Cover the right side of an electrostatic spray gun; a left half meets it on the middle plane. About 50 a year, and no hard tooling. Origin: middle of the robot's tool face, x toward the nozzle, y up, z to the right.

The backbone plate spans x −20 to 266 and y −174 to −28. Parts on it reach z = 27.

Openings on or near the seam:

- nozzle, 28 across and 60 long, pointing 16° downward from its back end at (268, −84)
- hose recess in the back, 42 × 66, centred at y = −115
- bracket, up to z = 12.5, through the top: a 34 gap centred on (6.5, −50), leaning 16° forward
- drain, 8 across, straight down through the bottom at x = 12

Screws come in from the right at (62, −56), (62, −143), (212, −46) and (212, −112), inside 12 mm posts that are cemented to the cover. A 4 mm cable's grommet needs an 8 mm hole at (48, −72). It must be light and wipe clean.

For 50 covers a year a vacuum-formed shell fits: one simple mould form, with every opening routed afterwards. White ABS forms well, wipes clean and takes solvent cement, which the posts need.

The shell is 2.3 mm thick and domed. Its edge rolls in by 22 mm toward a flat cheek, so it releases from the form and has no corner that thins badly. The cheek stands 41 mm from the middle plane at x = 0 and slopes in by 2.2° toward the nozzle. Above the parts at x = 120 the inside is still at about 34 mm, 7 mm clear of them.

The trimmed edge stops 0.3 mm short of the middle plane, so the two halves don't fight each other. Nozzle and bracket get 1.5 mm of clearance, the hose recess 0.5 mm.

Four 8 mm holes let the screw heads through into the posts. The cable's hole is cut square to the cheek, so that the grommet sits flat.

CAD program (build123d, mm):

```python
"""Right shroud."""

from functools import cache
from math import cos, radians, sin
from build123d import *

CUT = Mode.SUBTRACT
GUN_DIP = 16  # degrees that the nozzle points below the shroud's x
SHROUD = ((-10, -27, 28), (-32, -85, 100), (-42, -196, 30), (312, -124, 35), (342, -60, 35), (205, -4, 100))  # x, y, radius
SHROUD_HALF, SHROUD_TAPER, SHROUD_WALL, SHROUD_SEAM, NOTCH_RUN = 41, 2.2, 2.3, 0.6, 40
SHROUD_CURVE = ((0, 0), (0.25, 0.7), (0.5, 2), (0.72, 4.8), (0.88, 9.5), (0.97, 16), (1, 22))  # part of the half width, inset
SHROUD_POSTS = {62: (-56, -143), 212: (-46, -112)}
POST_WELL = 8
SHROUD_SCREWS = [(x, y) for x, pair in SHROUD_POSTS.items() for y in pair]
DRAIN = Pos(12, -170) * Rot(0, 0, -90)
SPINE_T = 5
CHEEK_HOLE = (48, -72)
TRAY_HOLE = (-12, 0, 8)
LUG_T = 10
LUG_NOTCH = (20, -46, 34)  # in the shroud: forward, up, width
NOZZLE = Pos(268, -84) * Rot(0, 0, -GUN_DIP)
NOZZLE_D = 28
CUP = Pos(-12, -115) * Rot(0, -90, 0)
CUP_SIZE = (42, 66)
MAST_LEAN = 20
MAST = Pos(92, -62) * Rot(0, 0, -MAST_LEAN)
MAST_SECTION = (40, 20, 2)


def spun(angle):
    return Rot(0, 0, angle)


def polar(r, angle):
    return r * cos(radians(angle)), r * sin(radians(angle))


def slanted(z, tilt, x=0):
    """The plane through (x, 0, z) that rises toward +x."""
    c, s = polar(1, tilt)
    return Plane((x, 0, z), x_dir=(c, 0, s), z_dir=(-s, 0, c))


def rounded(outline):
    """A sketch through corners (x, y, radius)."""
    with BuildSketch() as sketch:
        Polygon(*[p[:2] for p in outline], align=None)
        for x, y, r in outline:
            if r:
                fillet(sketch.vertices().sort_by_distance((x, y, 0))[0], r)
    return sketch.sketch


@cache
def shroud_dome(side, wall):
    """One half of the shroud, from the seam out to its flat cheek; with a wall, the room inside it."""
    with BuildPart() as dome:
        for up, inset in SHROUD_CURVE:
            z = -wall / 2 + (SHROUD_HALF - wall / 2) * up
            with BuildSketch(slanted(side * z, -side * SHROUD_TAPER * up)):
                add(rounded(SHROUD))
                if inset or wall:
                    offset(amount=-inset - wall * (1 - 0.9 * up ** 3))
        loft()
    return dome.part


def shroud_notches(side):
    """Place, width, depth and corner radius; each runs along its x. For nozzle, hose recess and drain in both halves, for the bracket in the right one and the camera's mast in the left."""
    gap, cup_at = 1.5, Pos(CUP.position) * spun(180)
    if side > 0:
        bracket = (spun(-GUN_DIP) * Pos(*LUG_NOTCH[:2]) * spun(90), LUG_NOTCH[2], SPINE_T / 2 + LUG_T + gap, 0)
    else:
        bracket = (MAST * Pos(0, 30) * spun(90), MAST_SECTION[0] + 2 * gap, SPINE_T / 2 + MAST_SECTION[1] + gap, 0)
    half_round = lambda place, r: (place, 2 * r, r, r)
    return [half_round(NOZZLE * Pos(36, 0), NOZZLE_D / 2 + gap), half_round(DRAIN, 4), (cup_at, CUP_SIZE[1] + 1, CUP_SIZE[0] / 2 + 0.5, CUP_SIZE[0] / 2 + 0.5), bracket]


def cheek(side, wall=0):
    return slanted(side * (SHROUD_HALF - wall), -side * SHROUD_TAPER)


side = 1

with BuildPart() as half:
    add(shroud_dome(side, 0))
    add(shroud_dome(side, SHROUD_WALL), mode=CUT)
    split(bisect_by=Plane.XY.offset(side * SHROUD_SEAM / 2), keep=Keep.TOP if side > 0 else Keep.BOTTOM)
    for place, wide, deep, r in shroud_notches(side):
        with BuildSketch(Plane(place * Rot(0, 90, 0))):
            if not r:
                Rectangle(2 * deep, wide)
            elif wide > 2 * r:
                SlotOverall(wide, 2 * r, rotation=90)
            else:
                Circle(r)
        extrude(amount=NOTCH_RUN, mode=CUT)
    if side > 0:  # for the screws and the cable
        with Locations(SHROUD_SCREWS):
            Hole(POST_WELL / 2)
        with Locations(Location(cheek(side)) * Pos(*CHEEK_HOLE)):
            Cylinder(TRAY_HOLE[2] / 2, 4 * SHROUD_WALL, mode=CUT)

result = half.part
```
